- Passes a wrist drive across a robot's shoulder: one belt arrives from the turret and another leaves for the elbow.
- Both belts are GT type, 3 mm pitch, 9 mm wide. From the arm's middle plane, the outgoing one lies at x = 17.7 to 26.7 and the incoming one at x = 28.7 to 37.7.
- The incoming belt comes from a 24-tooth pinion and must be geared down 1.67:1. The outgoing belt turns at the same speed as this part.
- It runs free on a 16 mm shaft, on a bronze bush 20 mm outside and 20 mm long.
- Side neighbours: a spool flange of 44 mm diameter ending at x = 17.0, and a 44 mm washer starting at x = 38.3.
- Peak pull: 240 N in each belt.
- Needed: 200 a year.

A ratio of 1.67 from 24 teeth gives 40 teeth. Since both belts have the same pitch and speed, a single toothed length serves them side by side. It is parted and bored from ready-toothed aluminium bar, then anodised, so no teeth have to be cut.

The width is 21 mm, from x = 17.2 to 38.2. That leaves 0.2 mm to the spool and 0.1 mm to the washer, and 0.5 mm of tooth beyond each belt.

The pulley has no flanges of its own. Its tips measure 37.4 mm and the belts' backs 39.9, so the neighbours' 44 mm discs stand 2 mm proud and guide the outer edges.

The torque, 240 × 0.0191 = 4.6 N m, goes from one belt to the other through the teeth. Nothing is passed to the shaft, so the bore is a plain 20 mm seat for the pressed bush, without key or screw.

CAD program (FreeCAD, mm):

```python
"""Shoulder relay. Its axis, the arm's x, is z here, and z = 0 is the end beside the spool, at x = 17.2."""

import math
import FreeCAD as App
import Part
from FreeCAD import Vector

GT = {3: (0.38, 0.9, 1.15, 0.3)}  # by pitch: pitch line over the tips, groove's radius and depth, tip radius
SHOULDER_D = 16
RELAY_TEETH = 40
RELAY_W = {SHOULDER_D: 21}


def polar(radius, angle):
    return Vector(radius * math.cos(math.radians(angle)), radius * math.sin(math.radians(angle)), 0)


def between(a, b, run):
    """The point `run` along the line from a to b."""
    return a + (b - a).normalize() * run


def stepped(steps, bore, edge):
    """Revolves steps (diameter, z from, z to) round a bore, with a chamfer at each end."""
    outline = [p for d, z0, z1 in steps for p in ((d / 2, z0), (d / 2, z1))]
    (r0, z0), (r1, z1), r = outline[0], outline[-1], bore / 2
    inside = [(r + edge, z1), (r, z1 - edge), (r, z0 + edge), (r + edge, z0)]
    corners = [(r0 - edge, z0), (r0, z0 + edge), *outline[1:-1], (r1, z1 - edge), (r1 - edge, z1), *inside]
    points = [Vector(x, 0, z) for x, z in corners]
    face = Part.Face(Part.makePolygon(points + points[:1]))
    return face.revolve(Vector(0, 0, 0), Vector(0, 0, 1), 360)


def tip_r(pitch, teeth):
    return pitch * teeth / math.tau - GT[pitch][0]


def tooth_section(pitch, teeth):
    """Toothed bar for GT belts: each groove's round bottom flares into the tip radii."""
    _, bottom, depth, corner = GT[pitch]
    tip = tip_r(pitch, teeth)
    low, high = tip - depth + bottom, tip - corner
    half = math.degrees(math.acos((low**2 + high**2 - (bottom + corner) ** 2) / (2 * low * high)))
    centres = [polar(high, s * half) for s in (-1, 1)]
    tips = [polar(tip, s * half) for s in (-1, 1)]
    flanks = [between(Vector(low, 0, 0), c, bottom) for c in centres]
    middles = [between(c, (t + f) * 0.5, corner) for c, t, f in zip(centres, tips, flanks)]
    tooth = [
        Part.Arc(tips[0], middles[0], flanks[0]).toShape(),
        Part.Arc(flanks[0], Vector(tip - depth, 0, 0), flanks[1]).toShape(),
        Part.Arc(flanks[1], middles[1], tips[1]).toShape(),
        Part.Arc(tips[1], polar(tip, 180 / teeth), polar(tip, 360 / teeth - half)).toShape(),
    ]
    edges = [
        edge.rotated(Vector(0, 0, 0), Vector(0, 0, 1), 360 * k / teeth) for k in range(teeth) for edge in tooth
    ]
    return Part.Face(Part.Wire(edges))


def toothed_bar(pitch, teeth, z0, z1):
    return tooth_section(pitch, teeth).translated(Vector(0, 0, z0)).extrude(Vector(0, 0, z1 - z0))


def pulley(pitch, teeth, steps, bore):
    """A length of toothed bar, turned to steps; the step without a diameter keeps its teeth."""
    bar = toothed_bar(pitch, teeth, steps[0][1] - 1, steps[-1][2] + 1)
    return bar.common(stepped([(d or 2 * tip_r(pitch, teeth) + 0.2, z0, z1) for d, z0, z1 in steps], bore, 0.35))


def relay_pulley(shaft):
    return pulley(3, RELAY_TEETH, [(None, 0, RELAY_W[shaft])], shaft + 4)


wheel = relay_pulley(SHOULDER_D)

result = wheel
Part.show(result)
```
